This cover closes the right side of a cabinet chiller whose neighbours stand close, so no air may pass it, and it must come off while the top cover stays on. Measured rearward and up from its front lower screw, M4 screws enter the base at 0, 392 and 770 mm; the top cover's flange hangs 1.5 mm outside the frame from 805.5 mm up, with M4 screws at 14, 392 and 770 mm, 813 mm up, and its sheet is 819.3 mm up. The front cover ends 35.3 mm ahead, the rear cover's face lies 804.7 mm back with its edge 12.3 mm inside this cover's outer face, the base's rim is 8.5 mm up, and a snap-in pull with a 101 × 24 mm body sits at 392 mm, 573.5 mm up; 400 are made a year.

The upper edge tucks into the 1.5 mm behind the top cover's flange, which settles the sheet: 1.2 mm DC01, laser-cut, bent once and powder-coated. At about 0.70 m² it weighs 6.6 kg, which one person can lift off.

To come out, the panel drops 12.5 mm until it clears the flange. Two details allow that. The top cover's screws stand in notches 6 mm wide that are open at the upper edge. And the 12 mm return at the rear, which closes the corner against the rear cover, starts 15 mm above the base's rim, so it doesn't land on the rim first. The top cover's three screws on this side stay in, but are slackened by a turn beforehand: when tight, they draw the flange in over its 0.3 mm of play and pinch the sheet against the frame.

Three 4.5 mm holes along the lower edge take the screws that hold it. The pull's opening is 101.6 × 24.6 mm, 0.3 mm clear all round, and the pull's rim covers its edge. There are no vents.

The part in OpenSCAD (millimetres):

```openscad
// Right panel. Its outer face lies on z = 0 and its lower edge on y = 0; x points forward, y up and z into the cabinet.
// The front lower screw, from which the brief measures, is at x = 372.75, y = 6.5.

$fn = 96;

CLEAR_M4 = 4.5;
DEPTH = 870;
SKIN = 1.2;
GAP = 0.3;
RETURN = 29;
TOP_FLANGE = 15;
SIDE_Z = 123;
SIDE_TOP = 947.5;
SIDE_RETURN = 12;
PULL_Y = 456;
PULL_Z = 703;
PULL_L = 104;
PULL_H = 27;
PULL_RIM = 1.5;
TOP_SCREW_YS = [78, 456, 834];
TOP_SCREW_Z = 942.5;
SIDE_SCREW_YS = [64, 456, 834];
LOW_SCREW_Z = 129.5;
SHEET = 2.5;
BASE_YS = [6, DEPTH];
BASE_Z = 75;
BASE_H = 63;
FRAME_PLAY = 2.5;  // the frame stands against the base's front wall, and so far off its rear wall
POST_YS = [BASE_YS[0] + SHEET, BASE_YS[1] - SHEET - FRAME_PLAY];
MID_Y = (POST_YS[0] + POST_YS[1]) / 2;
REAR_Y = POST_YS[1] + SHEET;

// A rectangle with round corners.
module pad(size, r) {
    offset(r = r)
        square([size[0] - 2 * r, size[1] - 2 * r], center = true);
}

// A flange along y, folded up with an inside radius of t from sheet that lies on z = 0. face: its outer face.
module flange(face, span, high, t) {
    bend = [face - 2 * t, 2 * t];
    steps = 24;
    translate([0, span[1], 0])
        rotate([90, 0, 0])
            linear_extrude(span[1] - span[0])
                polygon(concat(
                    [[face - 3 * t, 0]],  // runs into the sheet
                    [for (i = [0:steps]) let (a = -90 + 90 * i / steps) bend + 2 * t * [cos(a), sin(a)]],
                    [[face, high], [face - t, high]],
                    [for (i = [0:steps]) let (a = -90 * i / steps) bend + t * [cos(a), sin(a)]],
                    [[face - 3 * t, t]]
                ));
}

module left_panel() {
    end = REAR_Y + SKIN - MID_Y;
    high = SIDE_TOP - SIDE_Z;

    linear_extrude(SKIN)
        difference() {
            translate([RETURN - MID_Y, 0])
                square([end - 2 * SKIN - (RETURN - MID_Y), high]);
            for (y = SIDE_SCREW_YS)
                translate([y - MID_Y, LOW_SCREW_Z - SIDE_Z])
                    circle(d = CLEAR_M4);
            // open notches: it slides out from under the top cover
            for (y = TOP_SCREW_YS)
                translate([y - MID_Y, TOP_SCREW_Z - SIDE_Z])
                    pad([6, 14], 2.5);
            translate([PULL_Y - MID_Y, PULL_Z - SIDE_Z])
                pad([PULL_L + 2 * (GAP - PULL_RIM), PULL_H + 2 * (GAP - PULL_RIM)], 0.5);
        }
    flange(end, [BASE_Z + BASE_H + TOP_FLANGE - SIDE_Z, high], SIDE_RETURN, SKIN);
}

mirror([1, 0, 0]) left_panel();
```
